- A reduction wheel in a robot gripper's gear train, used at two successive stages, each of 4:1.
- Driven by: a pinion of 12 teeth, module 0.4, 20°, teeth shifted out by 0.3 module, at 12.0 mm centre distance.
- Sits on: the next pinion's round hub, Ø3.52, itself bored Ø2.03, and butts against the end of that pinion's teeth. It must turn with it.
- Axial room: 2.0 mm, including running gaps.
- Torque at the slower of the two stages: 0.8 N m, in both directions.
- Greased, inside a closed case.
- Needed: 400 a year.

The ratio and the 12-tooth pinion call for 48 teeth. The pinion is shifted out by 0.3 to escape undercut, so this wheel is shifted in by 0.3, and the centre distance stays at 0.4 × 60 / 2 = 12.0 mm. The tip diameter becomes 19.76 mm. Each tooth is 0.02 mm thin, for running play.

A width of 1.8 mm uses the room and leaves 0.2 mm to the next part. At 0.8 N m the teeth carry 0.8 / 0.0096 = 83 N, or about 300 MPa at the root by the Lewis formula. That is too much for brass or plastic, so the wheel is hobbed in 16MnCr5 and case-hardened.

There is no space for a key in a 3.5 mm bore. The bore is plain, 0.02 mm under the hub, and pressed on. With friction of 0.12 this fit holds about 1.6 N m, twice the load.

CAD program (build123d, mm):

```python
"""Middle wheel."""

from functools import cache
from math import acos, cos, degrees, pi, radians, sin, tan
from types import SimpleNamespace
from build123d import *

def stage(module, pinion, wheel, width, shift, backlash, bearing):
    """A pair of spur gears. The pinion's teeth are shifted out and the wheel's in; it stands at that bearing from the wheel."""
    return SimpleNamespace(**locals())


STAGES = [stage(0.3, 10, 52, 1.8, 0.4, 0.02, 325), stage(0.4, 12, 48, 1.8, 0.3, 0.02, 75), stage(0.4, 12, 48, 1.8, 0.3, 0.02, 115), stage(0.5, 12, 52, 4, 0.3, 0.03, 267), stage(0.8, 14, 46, 6.4, 0, 0.06, 225)]
GEAR_HUB = 3.5


def polar(r, angle, about=(0, 0)):
    return (about[0] + r * cos(radians(angle)), about[1] + r * sin(radians(angle)))


def on(points, z, flip=False):
    """Places at height z that look up, or down if flipped."""
    return [Location((x, y, z), (180 * flip, 0, 0)) for x, y in points]


def contour(outside, inside=()):
    """The closed half section of a turned piece. Corners are (diameter, z) or (diameter, z, chamfer), both lists from the +z end."""
    corners = [*outside, *reversed(inside or [(0, outside[0][1]), (0, outside[-1][1])])]
    points = []
    for k, (d, z, *edge) in enumerate(corners):
        here = Vector(d / 2, z)
        near = [Vector(c[0] / 2, c[1]) for c in (corners[k - 1], corners[(k + 1) % len(corners)])]
        points += [here + (p - here).normalized() * edge[0] for p in near] if edge else [here]
    return [(p.X, p.Y) for p in points]


def section(outside, inside=()):
    with BuildSketch(Plane.XZ) as sketch:
        with BuildLine():
            Polyline(contour(outside, inside), close=True)
        make_face()
    return sketch.sketch


def cut(cutter, places):
    with Locations(places):
        add(cutter, mode=Mode.SUBTRACT)


def point_of(d):
    return d / 2 / tan(radians(70))  # a 140 degree drill


@cache
def drilled(d, depth):
    with BuildPart() as hole:
        revolve(section([(d, 1), (d, -depth)], [(0, 1), (0, -depth - point_of(d))]), Axis.Z)
    return hole.part


def tip_d(stage, side):
    """Over the teeth of a stage's pinion (side 1) or wheel (side -1)."""
    return stage.module * ((stage.pinion if side > 0 else stage.wheel) + 2 + 2 * side * stage.shift)


def gear_teeth(stage, side):
    """Involute teeth of 20 degrees, the first on +x."""
    teeth, tip = stage.pinion if side > 0 else stage.wheel, tip_d(stage, side) / 2
    pitch_r, thick = stage.module * teeth / 2, stage.module * (pi / 2 + 2 * side * stage.shift * tan(radians(20))) - stage.backlash
    base, root = pitch_r * cos(radians(20)), tip - 2.25 * stage.module
    involute = lambda r: tan(acos(base / r)) - acos(base / r)
    half = lambda r: degrees(thick / (2 * pitch_r) + involute(pitch_r) - involute(max(r, base)))
    low = max(base, root)
    with BuildSketch() as sketch:
        with BuildLine():
            for a in [360 * k / teeth for k in range(teeth)]:
                for side in (-1, 1):
                    ThreePointArc([polar(r, a + side * half(r)) for r in (low, tip - stage.module, tip)])
                    if low > root:
                        Line(polar(root, a + side * half(low)), polar(low, a + side * half(low)))
                ThreePointArc([polar(tip, a + side * half(tip)) for side in (-1, 0, 1)])
                ThreePointArc([polar(root, b) for b in (a + half(low), a + 180 / teeth, a + 360 / teeth - half(low))])
        make_face()
    return sketch.sketch


mesh = STAGES[1]
bore = GEAR_HUB

with BuildPart() as gear:
    extrude(gear_teeth(mesh, -1), mesh.width, dir=(0, 0, 1))
    cut(drilled(bore, mesh.width + 1), on([(0, 0)], mesh.width))

result = gear.part
```
